Twelve of these form one bearing of a boat thruster's rotor and take both its weight and its thrust. The running partner is a hard-faced ring with a 188.5 mm radius journal and an end face from 171.7 mm radius outward, of which a fifth is flat land between water grooves and ramps. It turns at up to 1,200 rpm, so 23.7 m/s at the journal, with sea water as the only lubricant. The segments stand in a fixed pocket of 201 mm radius, whose floor lies 4.5 mm from the ring's end face with the rotor centred. Through that floor go two M4 threads per segment, on 195.5 mm radius and ±9° from its middle; 14.5 mm of depth are free. Thrust reaches 3,600 N on the whole bearing, in starts from rest too. The yearly need is 2,880.

Water is a thin lubricant, so the material must bear rubbing at each start. Fabric phenolic laminate does, and it can be milled from plate. Short segments nest in a sheet, where a full ring of 402 mm would waste its middle.

In section the part is an L. The thrust pad is 4 mm thick and leaves 0.5 mm of float. The journal wall is bored to 188.95 mm radius, for 0.45 mm of play. Laminate swells in water by a percent or two across its plies, but only by a few tenths of a percent along them. In a segment milled from plate the plies lie parallel to the pad. So the 4 mm pad may take up to 0.08 mm of the float, and the 12 mm wall, at 0.3%, about 0.04 mm of the play.

Both screws stand in the journal wall, with their heads sunk, so no hole breaks the pad's water film. Each pad takes 300 N, or about 0.2 MPa over its whole face and 1 MPa on the flat lands alone.

A segment spans 29.6°, which leaves gaps of 0.4°, or 1.2 mm at the pad's inner edge and 1.4 mm at the pocket's wall. They stay open in water, as 0.3% on the segment's 104 mm of length is 0.3 mm. With 3 mm bevels at the journal's ends and 1 mm at the pad's, each gap becomes a groove that feeds water to both faces.

CAD program (FreeCAD, mm):

```python
"""Bearing segment. An unbroken thrust pad on z = 0, and a journal wall that holds the screws; the bevelled ends of two neighbours make a water groove."""

from math import sqrt

import FreeCAD as App
import Part
from FreeCAD import Vector

CLEARANCE = {4: 4.5, 5: 5.5, 6: 6.6, 8: 9.0}
ROTOR_R = 188.5
SEGMENTS, SEGMENT_T, SEGMENT_H, SEGMENT_IN_R, SEGMENT_GAP = 12, 4, 14, 172, 0.4
SEGMENT_LEAD, SEGMENT_BEVEL = 1, 3
SEGMENT_SCREW_R, SEGMENT_SCREW_ANGLE, SEGMENT_CBORE, SEGMENT_SEAT = 195.5, 9, 7.5, 7.2
JOURNAL_PLAY = 0.45
JOURNAL_R, POCKET_R = ROTOR_R + JOURNAL_PLAY, 201

O, X, Z = Vector(0, 0, 0), Vector(1, 0, 0), Vector(0, 0, 1)


def section(*points):
    """A closed (r, z) outline to revolve about Z."""
    corners = [Vector(r, 0, z) for r, z in points]
    return Part.Face(Part.makePolygon(corners + corners[:1]))


SEGMENT_HOLES = [App.Rotation(Z, a).multVec(Vector(SEGMENT_SCREW_R, 0, 0)) for a in (-SEGMENT_SCREW_ANGLE, SEGMENT_SCREW_ANGLE)]


def arc_piece(outline, angle):
    """An outline revolved through an angle, with its middle on +X."""
    return outline.rotated(O, Z, -angle / 2).revolve(O, Z, angle)


angle, c = 360 / SEGMENTS - SEGMENT_GAP, SEGMENT_LEAD
segment = arc_piece(section((SEGMENT_IN_R, 0), (POCKET_R, 0), (POCKET_R, SEGMENT_H), (JOURNAL_R + c, SEGMENT_H), (JOURNAL_R, SEGMENT_H - c),
                            (JOURNAL_R, SEGMENT_T), (SEGMENT_IN_R, SEGMENT_T)), angle)

length, side = 2 * (JOURNAL_R - SEGMENT_IN_R), c * sqrt(2)
lead = Part.makeBox(length, side, side, Vector(-length, -side / 2, -side / 2)).rotated(O, X, 45)
side = SEGMENT_BEVEL * sqrt(2)
bevel = Part.makeBox(side, side, SEGMENT_H, Vector(-side / 2, -side / 2, 0)).rotated(O, Z, 45)
for tool in (lead, bevel):
    for a in (-angle / 2, angle / 2):
        segment = segment.cut(tool.translated(Vector(JOURNAL_R, 0, SEGMENT_T)).rotated(O, Z, a))

for hole in SEGMENT_HOLES:
    segment = segment.cut(Part.makeCylinder(CLEARANCE[4] / 2, SEGMENT_H, hole))
    segment = segment.cut(Part.makeCylinder(SEGMENT_CBORE / 2, SEGMENT_H, hole + Vector(0, 0, SEGMENT_SEAT)))

result = segment.removeSplitter()
Part.show(result)
```
